This is the back half of a toy boxer's right glove, 60,000 a year. It closes against a palm half on a flat seam that contains the wrist's axis. The seam's outline is 12.2 mm wide at the wrist and 19.2 mm at its widest, 20 mm further on, and about 25 mm long.

A wrist shaft enters along the axis with a 6.8 mm collar, then a flat blade 6 mm wide and 2.8 mm thick, centred on the seam. The blade has a 2.55 mm cross hole at 5.6 mm; this and the places below are measured along the axis from a point 0.3 mm outside the glove's wrist end. The palm offers 2.4 mm sockets at 5.6 mm and 19 mm; the first begins at the blade's far face and the second at the seam. The shaft twists the glove through 138 degrees on each punch, and a blocked fist sees about 8 N at the knuckles. A child presses the halves together.

The glove must lock to the shaft both along it and round it, using only the two halves. The peg at 5.6 mm does the first: it passes through the blade's cross hole and 3.2 mm on into the palm, so it is joint peg and cross pin in one. Its boss stops 1.4 mm short of the seam, flat on the blade, and with the palm's boss opposite it grips the blade against twisting. The second peg, at 19 mm, closes the knuckle end.

The shell is ABS with 1.3 mm walls, since weight at the fist slows the punch. The wrist opening is 6.95 mm, just over the shaft's collar. A raised guard covers the knuckles where the blow lands, and ends at one side in half a ring that the palm completes. The mould is open-and-shut, parted at the seam, with both pegs in the core.

The model, in FreeCAD:

```python
"""Right glove back. z runs along the wrist's axis from 0.3 mm outside the glove's wrist end; the seam is at y = 0, with the back toward -y."""

import math
import FreeCAD as App
import Part
from FreeCAD import Vector

DRAFT = 1
BORE_DRAFT = 0.5
TIGHT, RIB, CORE_PLAY = 0.095, 0.4, 0.16  # a peg's crush ribs over its socket, their width, and the socket over the peg's core
LEAD = 0.3  # lead-in on pegs, sockets and bores
WALL = 1.3
SMALL_PEG = 2.4
WRIST_COLLAR = 6.8
BLADE = (3, 1.4)
GLOVE_PEGS = (5.6, 19)
X, Y, Z = Vector(1, 0, 0), Vector(0, 1, 0), Vector(0, 0, 1)


def line(a, b):
    return Part.LineSegment(a, b).toShape()


def arc(a, via, b):
    return Part.Arc(a, via, b).toShape()


def taper(length, draft):
    return 2 * abs(length) * math.tan(math.radians(draft))


def outline(corners, y, inset=0):
    """A convex wire at a level y, moved inward by inset; corners: (x, z, radius), counterclockwise in x and z."""
    points = [Vector(x, y, z) for x, z, r in corners]
    normals = []
    for a, b in zip(points, points[1:] + points[:1]):
        along = (b - a).normalize()
        normals.append(Vector(-along.z, 0, along.x))
    ends = []
    for i, corner in enumerate(points):
        r = corners[i][2]
        n1, n2 = normals[i - 1], normals[i]
        inward = (n1 + n2) * (1 / (1 + n1.dot(n2)))
        if r:
            center = corner + inward * r
            middle = (n1 + n2).normalize()
            ends.append([center - n * (r - inset) for n in (n1, middle, n2)])
        else:
            ends.append([corner + inward * inset])
    edges = []
    for a, b in zip(ends, ends[1:] + ends[:1]):
        if len(a) > 1:
            edges.append(arc(*a))
        edges.append(line(a[-1], b[0]))
    return Part.Wire(edges)


def rect(x0, x1, z0, z1, r=0):
    return [(x0, z0, r), (x1, z0, r), (x1, z1, r), (x0, z1, r)]


def slab(corners, start, end, draft=DRAFT):
    """An outline extruded along y, drafted away from its start."""
    inset = taper(end - start, draft) / 2
    return Part.makeLoft([outline(corners, start), outline(corners, end, inset)], True, True)


def prism(*corners):
    """A profile in y and z, extruded along x through the whole glove."""
    points = [Vector(-20, y, z) for y, z in corners]
    return Part.Face(Part.makePolygon(points + points[:1])).extrude(Vector(40, 0, 0))


def turned(a, along, out, profile):
    """A revolve about the line from a, drawn on the side out; profile: (diameter, distance from a)."""
    corners = [(0, profile[0][1]), *profile, (0, profile[-1][1])]
    points = [a + along * s + out * (d / 2) for d, s in corners]
    return Part.Face(Part.makePolygon(points + points[:1])).revolve(a, along, 360)


def peg(z, d, root, tip, draft=BORE_DRAFT):
    """A round core with four raised ribs, which crush in a socket of d, so that the boss round it is hardly stretched."""
    at = Vector(0, 0, z)
    small = d - taper(tip - LEAD - root, draft)
    crests = turned(at, Y, Vector(1, 0, 1).normalize(), [(d + TIGHT, root), (small + TIGHT, tip - LEAD), (small + TIGHT - 2 * LEAD, tip)])
    core = turned(at, Y, X, [(d - CORE_PLAY + taper(LEAD, draft), root - LEAD), (small - CORE_PLAY - taper(2 * LEAD, draft), tip + LEAD)])
    ribs = [Part.makeBox(2 * a, tip - root + 2 * LEAD, 2 * b, Vector(-a, root - LEAD, z - b)) for a, b in ((d, RIB / 2), (RIB / 2, d))]
    return core.multiFuse(ribs).common(crests)


GLOVE = [(0.2, 6.1, 6.3), (4.5, 7.5, 7.6), (9.5, 8.7, 8.5), (15, 9.5, 8.1), (20.5, 9.6, 6.4), (25, 9, 3.8)]  # z, half width, depth of the back


def glove_section(z, half, depth, w):
    """The wire of the glove's back at z, set in by a wall w."""
    half, deep, rim = half - w, w - depth, 1 if w else 0
    bevel_y, bevel_x = deep + 1.8 - w / 2, half - 1.7 + w / 2
    r = 0.8
    a, b, c = Vector(half, rim, z), Vector(half - 0.35, bevel_y, z), Vector(bevel_x, deep + 0.4, z)
    d1, d2 = (b - a).normalize(), (c - b).normalize()
    n1, n2 = Vector(d1.y, -d1.x, 0), Vector(d2.y, -d2.x, 0)

    # rounding between the side and the bevel
    center1 = b + (n1 + n2) * (r / (1 + n1.dot(n2)))
    middle1 = (n1 + n2).normalize()

    # rounding between the bevel and the bowed back
    bow = (bevel_x**2 + 0.4**2) / (2 * 0.4)
    bow_center = Vector(0, deep + bow, z)
    start = b + n2 * r
    to = bow_center - start
    reach = to.dot(d2)
    center2 = start + d2 * (reach + math.sqrt(reach**2 - to.dot(to) + (bow - r) ** 2))
    out = (center2 - bow_center).normalize()
    middle2 = (out - n2).normalize()

    p = [a, center1 - n1 * r, center1 - middle1 * r, center1 - n2 * r, center2 - n2 * r, center2 + middle2 * r, center2 + out * r]
    q = [Vector(-v.x, v.y, v.z) for v in p]
    return Part.Wire([
        line(p[0], p[1]),
        arc(p[1], p[2], p[3]),
        line(p[3], p[4]),
        arc(p[4], p[5], p[6]),
        arc(p[6], Vector(0, deep, z), q[6]),
        arc(q[6], q[5], q[4]),
        line(q[4], q[3]),
        arc(q[3], q[2], q[1]),
        line(q[1], q[0]),
        line(q[0], p[0]),
    ])


def glove_half(w):
    """The back of the glove, or with a wall w the room in it."""
    loft = Part.makeLoft([glove_section(z, half, depth, w) for z, half, depth in GLOVE], True, False, False, 8)
    return slab(rect(-15, 15, 0.3 + w, 24.9 - w), 1 if w else 0, -14).common(loft)


def glove_eye():
    """Half of the ring that the knuckle guard ends in."""
    ring = turned(Vector(8, 0, 17.4), X, Y, [(4.4, 0), (4.4, 2.3), (3.8, 2.6), (2.2, 2.6), (1.6, 2.2)])
    return ring.common(Part.makeBox(20, 20, 40, Vector(0, -20, 0)))


def make_right_glove_back():
    guard = slab([(10.2, 15, 0), (10.2, 24, 1), (8.8, 25.8, 1), (-8.8, 25.8, 1), (-10.2, 24, 1), (-10.2, 15, 0)], 0, -9, draft=2)
    guard = guard.common(prism((0, 15.2), (-2.2, 16.4), (-7.2, 21.2), (-6.9, 23), (-3.2, 26.2), (0, 26.2)))
    strap = slab(rect(-4.8, -2.4, 5, 13, 0.4), -6.6, -10.2).common(prism((-6, 4), (-8.3, 4), (-9.5, 14), (-6, 14)))
    ends = [slab(rect(-5.2, -2, 12.2, 13.4), -7.4, -9.8), slab(rect(-5.2, -2, 4.6, 5.8), -6.8, -8.9)]

    # a plate on the seam, joined and cut off again, leaves the seam as one flat face
    plate = Part.makeBox(30, 2, 40, Vector(-15, 0, -5))
    glove = glove_half(0).multiFuse([guard, strap, *ends, glove_eye(), plate]).cut(plate)

    glove = glove.cut(glove_half(WALL))
    glove = glove.cut(turned(Vector(0, 0, -1), Z, Y, [(WRIST_COLLAR + 0.15, 0), (WRIST_COLLAR + 0.15, 3)]))

    room = glove_half(WALL / 2)
    features = []
    for z, seat, draft in zip(GLOVE_PEGS, (-BLADE[1], 0), (0, BORE_DRAFT)):  # the first peg is the cross pin of the wrist shaft, whose blade lies between the bosses
        boss = turned(Vector(0, 0, z), Y, X, [(3.8, -9), (3.8 - taper(seat + 9, DRAFT), seat)])
        features += [boss.common(room), peg(z, SMALL_PEG, seat - 0.2, 4.6, draft=draft)]
    return glove.multiFuse(features)


result = make_right_glove_back()
Part.show(result)
```
